A hub is wanted to carry a track sprocket on a gearmotor's shaft. Distances run outward from the outer face of the robot's side plate.

- Shaft: 4 mm, 3.5 mm over its flat. It ends at 12.5 mm, and the flat starts at 2 mm.
- Two motor screw heads, 6 mm across and 1 mm high, stand on the plate 8.5 mm from the axis.
- The sprocket's inner disc, with a 12.3 mm hole, sits from 19.5 to 21.5 mm; the outer disc carries it.
- The outer disc is 2 mm thick and starts at 38.5 mm. Its hole is 7.75 mm with flats 6.25 mm apart. An M4 screw and washer hold it.
- Torque: 0.93 N m at a stall, in both directions, with 39 N of track pull.
- The sprocket must come off with hand tools.
- 4,000 a year.

The hub bridges the gap from a short shaft to a disc far outside its end. It is turned from aluminium 6061-T6, 12 mm in diameter, the most that passes the inner disc with a little play. It starts 1.5 mm off the plate, so it clears the motor's screw heads by 0.5 mm, and its shoulder is 37 mm further out.

The bore is reamed to 4.02 mm, for a slide fit without wobble, and holds 11 mm of shaft. Two M3 set screws, 3.5 and 8.5 mm from the inner end, both land on the shaft's flat. They carry torque both ways and release with a key.

At the outer end a spigot with two milled flats drives the disc, so reversing can't unscrew it. The spigot is 1.8 mm long, shorter than the 2 mm disc, so the M4 screw clamps the disc and not the spigot.

CAD program (CadQuery, mm):

```python
"""Hub. Its inner end lies on z = 0, 1.5 mm off the side plate's outer face, and z runs outward."""

import math
import cadquery as cq

SHEET = 2
INNER = 66  # centre line to the inner face of a side plate
OUTER = INNER + SHEET
TRACK_X = 98
POST_L = 17
DISC_OUT = TRACK_X + POST_L / 2 + SHEET
TAP_DRILL = {2: 1.6, 3: 2.5, 4: 3.3}
TAP_MOUTH = 0.4  # a 60 degree centre hole opens each thread by this much
HUB_D = 12
HUB_X = OUTER + 1.5
HUB_L = DISC_OUT - SHEET - HUB_X
HUB_BORE, HUB_BORE_L, HUB_DRILL, HUB_DRILL_L = 4.02, 12, 3.8, 13.5  # for the motor's 4 mm D shaft
HUB_SET_SCREWS = (3.5, 8.5)
HUB_M4 = (9, 12)
HUB_CHAMFER = 0.4
SPIGOT_D = 7.5
SPIGOT_AF = 6
SPIGOT_L = 1.8


def tapped_hole(size, depths):
    """A blind thread, at its major diameter, with its tap drill and centre hole, to cut from z = 0 along z."""
    thread, drill = depths
    r, mouth = TAP_DRILL[size] / 2, (size + TAP_MOUTH) / 2
    return (
        cq.Workplane("XZ")
        .polyline([
            (0, 0),
            (mouth, 0),
            (size / 2, (mouth - size / 2) / math.tan(math.radians(30))),
            (size / 2, thread),
            (r, thread),
            (r, drill),
            (0, drill + r / math.tan(math.radians(59))),
        ])
        .close()
        .revolve(360, (0, 0, 0), (0, 1, 0))
    )


hub = cq.Workplane("XY").circle(HUB_D / 2).extrude(HUB_L).faces("|Z").edges().chamfer(HUB_CHAMFER)

spigot = (
    cq.Workplane("XY", origin=(0, 0, HUB_L))
    .circle(SPIGOT_D / 2)
    .extrude(SPIGOT_L)
    .intersect(cq.Workplane("XY", origin=(0, 0, HUB_L)).rect(SPIGOT_AF, HUB_D).extrude(SPIGOT_L))
)

# reamed bore with its lead-in, and the drill's end beyond
r, drill = HUB_BORE / 2, HUB_DRILL / 2
bore = (
    cq.Workplane("XZ")
    .polyline([
        (0, 0),
        (r + HUB_CHAMFER, 0),
        (r, HUB_CHAMFER),
        (r, HUB_BORE_L),
        (drill, HUB_BORE_L),
        (drill, HUB_DRILL_L),
        (0, HUB_DRILL_L + drill / math.tan(math.radians(59))),
    ])
    .close()
    .revolve(360, (0, 0, 0), (0, 1, 0))
)

end_thread = tapped_hole(4, HUB_M4).rotate((0, 0, 0), (1, 0, 0), 180).translate((0, 0, HUB_L + SPIGOT_L))

set_screws = (
    cq.Workplane("YZ")
    .pushPoints([(0, z) for z in HUB_SET_SCREWS])
    .circle(3 / 2)  # M3
    .extrude(HUB_D)
)

result = hub.union(spigot).cut(bore).cut(end_thread).cut(set_screws)
```
